This is the backbone of a prosthetic hand: it ties four finger drives and the thumb's drive to the wrist. Datum: centre of the hand's rear end; x toward the fingers, z toward the thumb. All mating faces are parallel: the yoke, the drives and the back cover lie on the side of the hand's back, the palm's cover on the other.

- Wrist yoke: M3 screws at (22.6, ±4.5) and (28.4, 0), 3 mm dowels at (18.8, 0) and (34.2, 0); it supports the part up to x = 37.
- Finger drives swing on 5.5 mm shoulders at (80.5, 38.1), (83.7, 20.3), (80.0, 2.5) and (77.4, -15.4).
- Their 3 mm stop pins: (73.0, 38.4), (76.2, 21.1), (72.6, 3.8), (70.2, -13.6).
- Thumb drive: M2.5 screws at (44, 5.5) and (44, -2.5), 2.5 mm dowels at (40, 1.5) and (48, 1.5).
- Covers: M2.5 screws at (79, 29) and (64, 12), M2 at (84, 29.2) and (82, -7.2).
- Load: 200 N square to the palm, or sideways, at x = 100.
- Room: 6 mm thick and z -23 to 43 at the knuckles, up to the rubber brace round them, whose face bows from x = 86.6 at z = -22 to 90.7 at z = 19. Toward the wrist, as far as x = 12, the rounded palm's cover closes in: it leaves 5 mm of thickness only from z = -16 up at x = 55, and from z = -10 to 17 at x = 20. From x = 33 to 57 the thumb takes all above z = 10, and beyond that its rubber gaiter takes all above the line (57, 10), (60, 28), (69, 43).
- Quantity: 12 a year.

All interfaces lie in parallel faces, so a flat plate does the whole job. I laser-cut it from 5 mm aluminium 7075-T6 and drill it in a jig.

The outline is a narrow neck on the yoke that widens to carry the knuckles. Under a load toward the yoke, the weak section is at the thumb drive's screws: 200 N x 56 mm = 11.2 N m on 15.6 mm of net width gives 172 MPa, about 200 with the countersinks counted. A load away from the yoke hangs on the yoke's screws: 200 N x 71.6 mm = 14.3 N m at the front one, again on 15.6 mm, gives 221 MPa, about 245 with its countersink, half of the yield. A 3 mm plate would see 2.8 times as much, above the alloy's yield of about 500 MPa.

A sideways load twists the plate on the yoke. The dowels, 15.4 mm apart, take it: about 1050 N on the front one, 70 MPa on its hole. Their holes are reamed with the yoke screwed on, those of the thumb's dowels with its drive screwed on.

The yoke's and the thumb's screws are countersunk, so nothing stands above the plate there. The covers' screws find their threads in the plate itself.

The model, in OpenSCAD:

```openscad
// Palm frame. Carries the four knuckles and the thumb.
// X and Y are the hand's x and z. Z = 0 is the palm's face, with the countersinks; Z rises to the back of the hand, where yoke and drives lie.

$fn = 96;

PRESS = 0.02;  // interference of press fits
SPLAY_PIVOT = -31.5;
SPLAY_STOP = -39;
STOP_PIN_D = 3;
DOWEL_D = 2.5;
FOOT_SCREWS = [-15.5, -23.5];
FOOT_DOWELS = [[-19.5, -4], [-19.5, 4]];
KNUCKLE_TOP = 37;
KNUCKLE_PITCH = 20;
FINGERS = [[112, 2], [115, 6], [111, 10], [108, 14]];  // index, middle, ring, little: x, splay
THUMB_AXIS = [44, 13.5, 21];
PAD_HOLES = [[79, 29], [79, 8], [64, 12], [44, 2], [67, 35]];
FRAME_T = 5;
FRAME_OUTLINE = [  // x, y, corner radius
    [16, -8.5, 3], [50, -12.5, 30], [66, -17.5, 20], [83.3, -21.8, 3],
    [88.8, -2, 20], [90.6, 20, 20], [88, 43, 3], [69, 42.4, 3],
    [60, 26, 10], [57, 9.5, 3], [16, 8.5, 3]
];
YOKE_SCREWS = [[22.6, -4.5], [22.6, 4.5], [28.4, 0]];
PALM_SCREWS = [PAD_HOLES[0], PAD_HOLES[2]];
YOKE_DOWELS = [[18.8, 0], [34.2, 0]];
YOKE_DOWEL_D = 3;
PIVOT_D = 5.5;
BACK_SCREWS = [[84, 29.2], [82, -7.2]];
HEAD_D = [[2, 4.5], [2.5, 5.6], [3, 6.7]];
CLEAR_D = [[2, 2.2], [2.5, 2.7], [3, 3.2]];
ARC_STEPS = 24;
eps = 1;

function unit(v) = v / norm(v);
function xy(p) = [p[0], p[1]];

// Arc of radius r in the corner b between its neighbours a and c.
function corner(a, b, c, r) =
    let (
        u = unit(a - b),
        v = unit(c - b),
        half = acos(u * v) / 2,
        inward = unit(u + v),
        centre = b + inward * r / sin(half),
        middle = atan2(-inward[1], -inward[0]),
        turn = (u[0] * v[1] - u[1] * v[0] < 0 ? 1 : -1) * (90 - half)
    )
    [for (i = [0 : ARC_STEPS])
        let (angle = middle + turn * (2 * i / ARC_STEPS - 1))
        centre + r * [cos(angle), sin(angle)]];

// Closed outline through points [x, y, corner radius].
module outline(points) {
    n = len(points);
    polygon([
        for (k = [0 : n - 1])
            each corner(xy(points[(k + n - 1) % n]), xy(points[k]),
                        xy(points[(k + 1) % n]), points[k][2])
    ]);
}

// The room of a countersunk screw whose head's top lies at the origin.
module countersink(size, depth) {
    r = lookup(size, HEAD_D) / 2;
    hole = lookup(size, CLEAR_D) / 2;
    rotate_extrude()
        polygon([[0, -2], [r, -2], [r, 0], [hole, r - hole], [hole, depth], [0, depth]]);
}

module holes(d, places)
    for (p = places)
        translate([p[0], p[1], -eps])
            cylinder(d = d, h = FRAME_T + 2 * eps);

// Where a point on the centre line of each finger drive lies on the frame.
function on_frame(x) = [
    for (k = [0 : len(FINGERS) - 1])
        let (splay = FINGERS[k][1])
        [FINGERS[k][0] + x * cos(splay),
         KNUCKLE_TOP - k * KNUCKLE_PITCH - x * sin(splay)]
];

FOOT_HOLES = [for (x = FOOT_SCREWS) [THUMB_AXIS[0], THUMB_AXIS[2] + x]];
FOOT_SEATS = [for (p = FOOT_DOWELS) [THUMB_AXIS[0] - p[1], THUMB_AXIS[2] + p[0]]];

difference() {
    linear_extrude(FRAME_T)
        outline(FRAME_OUTLINE);

    holes(PIVOT_D, on_frame(SPLAY_PIVOT));
    holes(STOP_PIN_D - PRESS, on_frame(SPLAY_STOP));
    holes(YOKE_DOWEL_D, YOKE_DOWELS);
    holes(DOWEL_D, FOOT_SEATS);
    holes(2.5, PALM_SCREWS);
    holes(2, BACK_SCREWS);

    for (p = YOKE_SCREWS)
        translate(p) countersink(3, FRAME_T + eps);
    for (p = FOOT_HOLES)
        translate(p) countersink(2.5, FRAME_T + eps);
}
```
